A teaching robot wears a narrow ridge along the top of its head, for looks and as something students will grab. It sits on a flat roof 2 mm thick, 130 mm wide and running from 72 mm in front of the datum, the column's axis, to 78 mm behind it. Two 2.9 mm screws come up through the roof on the centreline, 35 mm before and behind the datum, and reach 7.5 mm above it. The ridge may rise 18.5 mm, must have no sharp edges, and must bear the robot's 24.5 N when it is lifted; ten are wanted each year.

The shape is free and rounded, and only ten are made, so it is printed in PA12 powder and painted.

It is 122 mm long and 12 mm wide, narrow enough to pinch between finger and thumb. The top arches from 11 mm at the ends to 15 mm in the middle, and the ends lean in by 6 mm. The corners of that outline have 5 mm radii and the long edges 2 mm, so nothing is sharp to the hand.

Three pockets, 9 mm deep, hollow it from below and leave 2 mm side walls. A solid bar would use more powder and be more likely to warp. Between the pockets, 10 mm of solid material remains at each screw.

The pilots there are 2.3 mm across and 9 mm deep, for 7.5 mm of screw. In a lift by the middle each screw carries about 12 N. If a student lifts the robot by one end of the ridge's top, 55 mm from the middle, the nearer screw carries 24.5 x 90 / 70, or about 32 N, which is still light work for that length of thread.

CAD program (build123d, mm):

```python
"""Crest."""

from build123d import *

SIDES = (-1, 1)
UP = (Align.CENTER, Align.CENTER, Align.MIN)
tapping_pilot, tapping_depth = 2.3, 9  # for 2.9 tapping screws
head_wall = 2
crest_l, crest_w, crest_h, crest_end_h, crest_rake = 122, 12, 15, 11, 6
crest_screws = [(0, s * 35) for s in SIDES]
crest_pockets, crest_pocket_h = ((0, 60), (-47, 14), (47, 14)), 9  # middle and length

shoulder = crest_l / 2 - crest_rake
with BuildPart() as crest:
    with BuildSketch(Plane.YZ) as side:
        with BuildLine():
            Polyline((-shoulder, crest_end_h), (-crest_l / 2, 0), (crest_l / 2, 0), (shoulder, crest_end_h))
            ThreePointArc((shoulder, crest_end_h), (0, crest_h), (-shoulder, crest_end_h))
        make_face()
        fillet(side.vertices().filter_by(lambda v: v.Y > 1), 5)
    extrude(amount=crest_w / 2, both=True)
    fillet([e for f in crest.faces().filter_by(Axis.X) for e in f.edges() if e.center().Z > 1], 2)
    with BuildSketch():
        for y, length in crest_pockets:
            with Locations((0, y)):
                RectangleRounded(crest_w - 2 * head_wall, length, 2)
    extrude(amount=crest_pocket_h, mode=Mode.SUBTRACT)
    with Locations(crest_screws):
        Cylinder(tapping_pilot / 2, tapping_depth, align=UP, mode=Mode.SUBTRACT)

result = crest.part
```
